Needed: 200,000 covers a year for the underside of a micro servo. X runs from the output axis, Z upward from the seam; mm.
- Mating shell: 23 x 12.2, X -16.9 to 6.1, with a rebate 0.5 inside its outline, 0.6 high; beyond X 0 the rebate is a half circle of radius 5.6 about the output axis.
- Motor: axis X -10.6, diameter 10 with flats 8 apart, rear face Z -4.2, tail and tags to Z -4.7. It must be kept pressed upward without glue.
- Circuit board: X -6.4 to 4.9, 9.8 wide, underside Z 1.7. It must be held up on its ledge; wires loop beneath it.
- Lead: three 1.1 cores side by side in a notch 3.45 wide at X 6.1, undersides Z 0.6, the notch's roof Z 1.7. A tug must not reach the solder.
- 1 mm screws, 16 long: two enter here at (4.65, ±4.45), tips Z 13.5; one arrives from above at (-15.6, 0), tip Z -2.0.
- Depth below the seam: 7 at most.
- The cover must stay on while the servo is turned over, before any screw is in.

Most of the work here is holding other things, and moulded ABS forms every holding feature in the same shot. The cover is 6.1 mm deep with a 1.1 mm floor.

Its lip, 0.6 high, has small crush ribs that stand 0.04 mm into the mating rebate; they keep the cover on until the screws arrive. Two more ribs behind the motor taper to a thin edge and overlap it by 0.04 mm, so the edge crushes and keeps the motor pressed upward. Four wall ribs end at Z 1.7, under the board's edges.

At the lead, a tongue fills the notch up to the cores, and a rib 0.25 mm high leaves 0.85 mm for a 1.1 mm core, which pinches it.

The two 16 mm screws need their heads at Z -2.5, so the floor steps up there. The third cuts its thread in a 0.8 mm pilot in a boss beside the motor.

The model, in build123d:

```python
"""Bottom cover. Z runs upward from its underside, so the seam lies at Z 6.1; X and Y are the brief's."""

from math import cos, radians, sin, tan
from typing import NamedTuple
from build123d import *

CASE_LENGTH = 23.0
CASE_WIDTH = 12.2
CORNER_R = 0.8
EDGE_R = 0.35
WALL = 1.1
DRAFT = 0.6
LEAD_END_X = CASE_WIDTH / 2
MOTOR_END_X = LEAD_END_X - CASE_LENGTH
CASE_X = LEAD_END_X - CASE_LENGTH / 2
STEP_Z = 3.6
LOWER_SEAM_Z = 6.1
UPPER_SEAM_Z = 15.9
SHOULDER_Z = 20.1
FLOOR_RAMP_X = 0.8
FLOOR_RAMP_RISE = 1.8
STEP_X = 3.65
INSIDE_R = 0.3
LEAD_IN = 0.2  # chamfer at seats and spigots
LIP_PLAY = 0.05  # a side
LAP_SKIN = 0.5  # outer half of a seam's lap
LIP_HEIGHT = 0.6
LAP_Z = LOWER_SEAM_Z + LIP_HEIGHT
CRUSH = 0.04  # by which a crush rib stands into what it holds
LIP_RIB_R = 0.25  # crush ribs on the lip: they centre the cover and hold it until the screws are in
LIP_RIB_X = -13.0  # along the sides
LIP_RIB_Y = 3.2  # at the motor's end
LIP_RIB_ANGLES = (27, 75)  # round the output
DECK_Z = UPPER_SEAM_Z - 0.9  # the gear deck in the mating shell; the motor bears on its underside
DECK_UNDER_Z = DECK_Z - WALL
SCREW_INSET = 1.3
TOP_SCREW = (MOTOR_END_X + SCREW_INSET, 0)
BOTTOM_SCREWS = [(4.65, side * 4.45) for side in (1, -1)]
CASE_SCREW_LENGTH = 16.0
CASE_SCREW_HOLE_D = 1.15
CASE_PILOT_D = 0.8
SCREW_BOSS_WIDTH = 3.0
TIP_ROOM = 0.6  # under each screw's tip


class Stage(NamedTuple):
    module: float
    pinion: int
    wheel: int
    shift: float
    face: float
    addendum: float  # of the pinion, in modules
    balance: float = 0.0  # tooth thickness that the pinion gives to the wheel, in modules
    pressure_angle: float = 20
    swell: float = 0.0  # mm by which the wheel's teeth stand further in as moulded: room for PA6 to grow in damp air

    @property
    def centres(self):
        return self.module * (self.pinion + self.wheel) / 2

    @property
    def ratio(self):
        return self.wheel / self.pinion

    @property
    def pinion_tip_r(self):
        return self.module * (self.pinion / 2 + self.addendum + self.shift)

    @property
    def wheel_tip_r(self):
        return self.module * (self.wheel / 2 + 1 - self.shift)


STAGES = (
    Stage(0.2, 8, 38, 0.5, 0.8, 0.87, swell=0.025),
    Stage(0.25, 10, 38, 0.45, 1.0, 0.95, swell=0.04),
    Stage(0.3, 9, 31, 0.45, 1.9, 0.88, 0.04),
    Stage(0.4, 7, 23, 0.35, 3.6, 0.83, 0.05, 25),
)
PIN_X = -STAGES[3].centres
MOTOR_X = PIN_X - STAGES[0].centres
BORE_BREAK = 0.1
MOTOR_D = 10.0
MOTOR_FLATS = 8.0
MOTOR_LENGTH = 12.0
MOTOR_PLAY = 0.05  # a side, in its pocket
MOTOR_BACK_RIB = (0.9, 1.3, 22)  # crush ribs in the cover that keep it against the deck: thick, long, degrees of taper
MOTOR_BACK_RIB_Y = 3.9
MOTOR_Z = DECK_UNDER_Z
BOARD_THICKNESS = 0.8
BOARD_Z = LOWER_SEAM_Z + 2.5  # the board's upper face, on its ledge in the mating shell
BOARD_PARTS_Z = BOARD_Z - BOARD_THICKNESS
BOARD_PLAY = 0.1  # a side
BOARD_RIB_X = (-5.9, 0.9)
BOARD_RIB = (0.9, 0.8)  # thick, stands out
LEAD_PITCH = 1.15
NOTCH_WIDTH = 3 * LEAD_PITCH
LEAD_PINCH = (0.6, 0.25)  # rib that bites the cores: wide, high
BASE = (Align.CENTER, Align.CENTER, Align.MIN)


def level(z):
    return Plane.XY.offset(z)


def polar(radius, angle):
    return radius * cos(radians(angle)), radius * sin(radians(angle))


def edges_at(builder, z):
    return builder.edges().filter_by(lambda e: abs(e.bounding_box().min.Z - z) < 1e-4 and abs(e.bounding_box().max.Z - z) < 1e-4)


def lead_in(x, y, z, d, size=LEAD_IN, down=False):
    """The cone that chamfers a bore's mouth at z; the bore runs up from there, or down."""
    way = -1 if down else 1
    return Solid.make_cone(d / 2 + size, d / 2 - size, 2 * size, Plane((x, y, z), z_dir=(0, 0, way)))


def hanging(outline, z, depth):
    """The outline at z, drawn downward with draft."""
    with BuildPart() as prism:
        extrude(outline, depth, taper=DRAFT)
        mirror(about=level(z), mode=Mode.REPLACE)
    return prism.part


def case_outline(z):
    with BuildSketch(level(z)) as outline:
        with Locations((CASE_X, 0)):
            RectangleRounded(CASE_LENGTH, CASE_WIDTH, CORNER_R)
    return outline.sketch


def room_outline(z, inset):
    """The case's inside, round about the output so that the corners there take the screws."""
    half, end = CASE_WIDTH / 2 - inset, MOTOR_END_X + inset
    with BuildSketch(level(z)) as outline:
        with BuildLine():
            Polyline((0, half), (end, half), (end, -half), (0, -half))
            ThreePointArc((0, -half), (half, 0), (0, half))
        make_face()
        fillet(outline.vertices().group_by(Axis.X)[0], CORNER_R / 2)
    return outline.sketch


def lip(z, skin):
    """The inner part of a seam's lap, with its crush ribs: skin inside the outline, and a spigot about the output. Solid until the shell's room is cut."""
    inset, radius = skin - CRUSH + LIP_RIB_R, CASE_WIDTH / 2 - LAP_SKIN
    spots = [(LIP_RIB_X, CASE_WIDTH / 2 - inset), (MOTOR_END_X + inset, LIP_RIB_Y), *(polar(radius + CRUSH - LIP_RIB_R, a) for a in LIP_RIB_ANGLES)]
    with BuildPart() as ribs:
        with Locations(*((x, side * y, z) for x, y in spots for side in (1, -1))):
            Cylinder(LIP_RIB_R, LIP_HEIGHT - BORE_BREAK, align=BASE)
        chamfer(edges_at(ribs, z + LIP_HEIGHT - BORE_BREAK), BORE_BREAK)
    with BuildPart() as plug:
        with BuildSketch(level(z)):
            add(room_outline(0, skin + LIP_PLAY))
            Circle(radius - LIP_PLAY)
        extrude(amount=LIP_HEIGHT)
        chamfer(edges_at(plug, z + LIP_HEIGHT), BORE_BREAK)
        add(ribs.part)
    return plug.part


def below_floor(lift):
    """What lies under the floor's ramp and the screw step, raised by lift."""
    lean = (STEP_Z - FLOOR_RAMP_RISE) * tan(radians(2))
    ramp, step = FLOOR_RAMP_X - lift / 3, STEP_X - lift
    with BuildPart() as tool:
        with BuildSketch(Plane.XZ):
            Polygon((ramp, lift), (ramp, -1), (LEAD_END_X + 1, -1), (LEAD_END_X + 1, STEP_Z + lift), (step, STEP_Z + lift), (step - lean, FLOOR_RAMP_RISE + 0.6 * lift), align=None)
        extrude(amount=CASE_WIDTH, both=True)
    return tool.part


def motor_relief(mouth, end):
    """Room for the motor's round sides, from the mouth at the lower seam to one of its ends."""
    snug = MOTOR_D / 2 + MOTOR_PLAY
    with BuildPart() as relief:
        add(Solid.make_cone(snug + abs(end - mouth) * tan(radians(DRAFT)), snug, abs(end - mouth), Plane((MOTOR_X, 0, mouth), (1, 0, 0), (0, 0, end - mouth))))
        with Locations((MOTOR_X, 0, mouth)):
            Box(MOTOR_FLATS / 2, CASE_WIDTH, 2 * MOTOR_LENGTH, mode=Mode.INTERSECT)
    return relief.part


def board_ribs():
    """Four ribs on the cover's wall; their free ends enter the board's pocket and hold the board on its ledge."""
    with BuildPart() as ribs:
        with BuildSketch(level(WALL)):
            with Locations(*((x, side * (CASE_WIDTH / 2 - WALL)) for x in BOARD_RIB_X for side in (1, -1))):
                Rectangle(BOARD_RIB[0], 2 * BOARD_RIB[1])
        extrude(amount=BOARD_PARTS_Z - WALL, taper=DRAFT)
        with BuildSketch(level(LAP_Z)):
            add(case_outline(0))
            add(room_outline(0, WALL + BOARD_PLAY), mode=Mode.SUBTRACT)
        extrude(amount=BOARD_Z - LAP_Z, mode=Mode.SUBTRACT)
        extrude(room_outline(0, LAP_SKIN + LEAD_IN), BOARD_Z, mode=Mode.INTERSECT)
    return ribs.part


def cover_room():
    """The cover's inside, with the screw boss and the ribs behind the motor."""
    boss_end = MOTOR_X - MOTOR_FLATS / 2 - MOTOR_PLAY
    with BuildPart() as room:
        add(hanging(room_outline(LAP_Z, WALL), LAP_Z, LAP_Z - WALL))
        add(below_floor(WALL), mode=Mode.SUBTRACT)
        fillet(edges_at(room, WALL), INSIDE_R)
        add(motor_relief(LAP_Z, MOTOR_Z - MOTOR_LENGTH - LEAD_IN))
        with BuildSketch(level(WALL)):
            with Locations((boss_end, 0)):
                Rectangle(SCREW_BOSS_WIDTH, SCREW_BOSS_WIDTH, align=(Align.MAX, Align.CENTER))
        extrude(amount=LAP_Z - WALL, taper=DRAFT, mode=Mode.SUBTRACT)
        with BuildSketch(level(WALL)):
            with Locations((MOTOR_X, MOTOR_BACK_RIB_Y), (MOTOR_X, -MOTOR_BACK_RIB_Y)):
                Rectangle(*MOTOR_BACK_RIB[:2])
        extrude(amount=MOTOR_Z - MOTOR_LENGTH + CRUSH - WALL, taper=MOTOR_BACK_RIB[2], mode=Mode.SUBTRACT)
    return room.part


with BuildPart() as cover:
    add(hanging(case_outline(LOWER_SEAM_Z), LOWER_SEAM_Z, LOWER_SEAM_Z))
    add(below_floor(0), mode=Mode.SUBTRACT)
    fillet(cover.edges().filter_by(lambda e: e.bounding_box().max.Z < FLOOR_RAMP_RISE + 0.01 and e.bounding_box().min.X < STEP_X - WALL), EDGE_R)
    fillet(edges_at(cover, STEP_Z).filter_by(lambda e: e.bounding_box().max.X > STEP_X + 0.01), EDGE_R)
    add(lip(LOWER_SEAM_Z, LAP_SKIN))
    # tongue under the lead, in the mating shell's notch
    with Locations((LEAD_END_X - WALL, 0, LOWER_SEAM_Z)):
        Box(WALL, NOTCH_WIDTH - 2 * LIP_PLAY, LAP_Z - LOWER_SEAM_Z, align=(Align.MIN, Align.CENTER, Align.MIN))
    add(cover_room(), mode=Mode.SUBTRACT)
    add(board_ribs())
    with Locations((LEAD_END_X - WALL / 2, 0, LAP_Z)):
        Box(LEAD_PINCH[0], NOTCH_WIDTH - 2 * LIP_PLAY, LEAD_PINCH[1], align=BASE)
    with Locations(*((x, y, LOWER_SEAM_Z) for x, y in BOTTOM_SCREWS)):
        Hole(CASE_SCREW_HOLE_D / 2, LOWER_SEAM_Z - STEP_Z)
    with Locations((*TOP_SCREW, LAP_Z)):
        Hole(CASE_PILOT_D / 2, LAP_Z - (SHOULDER_Z - CASE_SCREW_LENGTH - TIP_ROOM))
    add(lead_in(*TOP_SCREW, LAP_Z, CASE_PILOT_D, BORE_BREAK, down=True), mode=Mode.SUBTRACT)

result = cover.part
```
